A cover closes each fuse bay of a switch whose bays stand at 25 mm pitch. Depth is from the switch's back face, height from its shaft, sideways from the bay's middle.
- Hinge: a 2 mm pin at height -48, depth 99.65. The bay wall is notched for ears from 7.1 to 10.3 on both sides. It opens 120°, then rests on the bay.
- Catch: a slot 4.5 wide at depth 90.8 to 93.2 in the top wall, whose inner face is at height 48.9. A screwdriver from above frees it.
- The bay's rim is at depth 103.5 at both ends and 107 between heights -26 and 36.
- Interlock bar: slides sideways at depth 61.1 to 64.3, height 27.6 to 32.6, and is reached 8 mm left through a slot 2.8 wide at depth 70 to 72, heights 29.7 to 41.8. In OFF a notch in its top, 5 wide and down to 30.5, stands there; in the last bay the bar ends short of that place. The bar must hold the cover shut except in OFF.
- Pawl: 6.3 to 10.3 left, height 30.8 to 35.5, sprung forward. The shut cover must hold its nose back at depth 57.5. When the cover opens, the pawl moves 6.5 mm forward into the bar's notch, or in the last bay beside the bar's end, and bars switching on.
- A clear pane, 21 x 27 mm, snaps in from the front.
- Flame-retardant, finger-safe, depth limit 125. 90,000 a year.

The catch decides the material. Its arm is about 1.4 mm thick, bends over some 11 mm and gives way about 0.8 mm: 1.5 x 1.4 x 0.8 / 11² = 1.4 % strain at every opening. Flame-retardant polycarbonate takes that more readily than a glass-filled plastic.

The cover is a shallow tray, 24.4 mm wide to leave 0.6 mm between neighbours, with a 1.6 mm front. Its rim follows the stepped bay with a 0.2 mm gap, and a slope at the foot lies on the bay at 120°. Two ears, bored 2.3 mm, swing freely on the pin.

A long leg on the left reaches to depth 57.5, where its tip holds back the pawl. A notch near its tip takes the interlock bar. Outside OFF the bar stands over the hook below the notch; in OFF the bar's notch, or in the last bay its end, lets it pass. The leg is 3 mm thick at its root and thins with draft to clear the 2.8 mm slot.

The pane lies in a recess, and two ledges behind it hold its hooks.

The part in CadQuery (millimetres):

```python
"""Fuse cover. The shroud is the moulding that forms the bay."""

import math

import cadquery as cq

PITCH = 25
HALF_H = 52
DRAFT = 0.6
FRAME_D = 61
LOCK_Y = 27.6
LOCK_W = 5
LOCK_NECK = 2.9
LOCK_T = 3.2
LEG_X = -8
LEG_Z = 57.5
SEAM_END = 103.5
SEAM_MID = 107
COVER_BACK = 110.4
COVER_D = 112
HINGE_Y = -48
HINGE_Z = 99.65
SEAM_GAP = 0.2
PANE_W = 21
PANE_H = 27
COVER_OPEN = 120
LEDGE_D = 6
PAWL_TOP = 35.5
SIDES = (1, -1)
TOE_Y = LOCK_Y + LOCK_NECK + 0.3


def rect(x0, x1, y0, y1):
    return [(x0, y0), (x1, y0), (x1, y1), (x0, y1)]


def level(z):
    """A workplane at depth z."""
    return cq.Workplane("XY", origin=(0, 0, z))


def across(corners, x0, x1):
    """A profile in (y, z), extruded from x0 to x1."""
    return cq.Workplane("YZ", origin=(x0, 0, 0)).polyline(corners).close().extrude(x1 - x0)


def rib(corners, x, thickness):
    """The same as a rib that hangs from its highest corner, with draft on both flanks."""
    top, tip = max(c[1] for c in corners), min(c[1] for c in corners)
    half = thickness / 2
    tip_half = half - (top - tip) * math.tan(math.radians(DRAFT))
    flanks = (
        cq.Workplane("XZ")
        .polyline([(x - half, top), (x + half, top), (x + tip_half, tip), (x - tip_half, tip)])
        .close()
        .extrude(HALF_H, both=True)
    )
    return across(corners, x - half, x + half).intersect(flanks)


def seam(gap=0):
    """The line between shroud and cover, seen from the side."""
    return [(y, z + gap) for y, z in ((39, SEAM_END), (36, SEAM_MID), (-26, SEAM_MID), (-29, SEAM_END))]


def window_opening():
    return level(COVER_D - LEDGE_D).rect(PANE_W - 2, PANE_H - 2.1).extrude(LEDGE_D - 0.6, taper=DRAFT)


def hinge_relief():
    """The slope of the cover's rim that lies on the shroud when it is open."""
    return (
        across(rect(-10, 0, -2, HALF_H + HINGE_Y + 0.05), -2 * PITCH, 2 * PITCH)
        .rotate((0, 0, 0), (1, 0, 0), 90 - COVER_OPEN)
        .translate((0, HINGE_Y, HINGE_Z))
    )


NICK = [(1.2, SEAM_MID), (0.8, SEAM_MID + 1.2), (-0.8, SEAM_MID + 1.2), (-1.2, SEAM_MID)]  # in the cover's rim, for a fingernail

w, back, rim = PITCH / 2 - 0.3, COVER_BACK, SEAM_END + SEAM_GAP
cover = (
    level(rim)
    .rect(2 * w, 2 * HALF_H)
    .extrude(COVER_D - rim, taper=DRAFT)
    .faces(">Z")
    .edges("|X")
    .chamfer(1.3)
    .cut(level(rim).rect(2 * (w - 1.3), 2 * 50.6).extrude(back - rim, taper=DRAFT))
    .cut(across(seam(SEAM_GAP), -PITCH, PITCH))
    .cut(across(NICK, -PITCH, PITCH))
    .cut(hinge_relief())
)

ear = [(HINGE_Y - 2.85, back + 0.2), (HINGE_Y - 2.65, HINGE_Z - 2.5), (HINGE_Y + 2.5, HINGE_Z - 2.5), (HINGE_Y + 2.7, back + 0.2)]
for s in SIDES:
    cover = cover.union(rib(ear, s * 8.75, 2.8).faces("<Z").edges("|X").fillet(2.5))

# ledges for the window's hooks
ledges = (
    level(back + 0.2)
    .pushPoints([(0, s * 12.7) for s in SIDES])
    .rect(16, 2.4)
    .extrude(COVER_D - LEDGE_D - (back + 0.2), taper=DRAFT)
)
cover = cover.union(ledges)

# runs free on the pin, which is fast in the shroud
cover = cover.cut(cq.Workplane("YZ", origin=(-w, HINGE_Y, HINGE_Z)).circle(2.3 / 2).extrude(2 * w))

latch = [(47.2, back), (47.4, 90.9), (48.3, 90.9), (49.7, 92.7), (49.7, 93.18), (48.75, 93.18), (48.75, rim), (49.5, rim), (49.6, back)]
cover = cover.union(rib(latch, 0, 4.4))  # a screwdriver frees it through the shroud's top

toe, heel = TOE_Y, LOCK_Y + LOCK_W + 0.4
notch = [(toe, FRAME_D + LOCK_T + 1.6), (heel, FRAME_D + LOCK_T + 0.8), (heel, FRAME_D - 0.6), (toe, FRAME_D - 0.6)]
leg = [(toe - 0.5, back), *notch, (toe, LEG_Z), (PAWL_TOP, LEG_Z), (41.3, 72), (44, 85), (44.5, back)]
cover = cover.union(rib(leg, LEG_X, 3))  # the interlock bar catches this leg, and its tip holds back the pawl

cover = cover.cut(level(COVER_D - 0.6).rect(PANE_W + 0.2, PANE_H + 0.2).extrude(0.6))
# room for the vestige of the window's gate
cover = cover.cut(level(COVER_D - 0.6).polyline(rect(0, PANE_W / 2 + 0.6, -2, 2)).close().extrude(0.6))
cover = cover.cut(window_opening())

for y in (30, -38):
    cover = cover.cut(across(rect(y - 0.3, y + 0.3, COVER_D - 0.4, COVER_D), -w, w))

for at, d in (((0, 23), 5.5), ((0, -23), 5.5), ((5.8, -48), 4)):  # two probe holes and an eye for a seal
    bar = level(back).center(*at).rect(1.2, d + 1).extrude(2)
    cover = cover.cut(level(back).center(*at).circle(d / 2).extrude(2).cut(bar))

result = cover
```
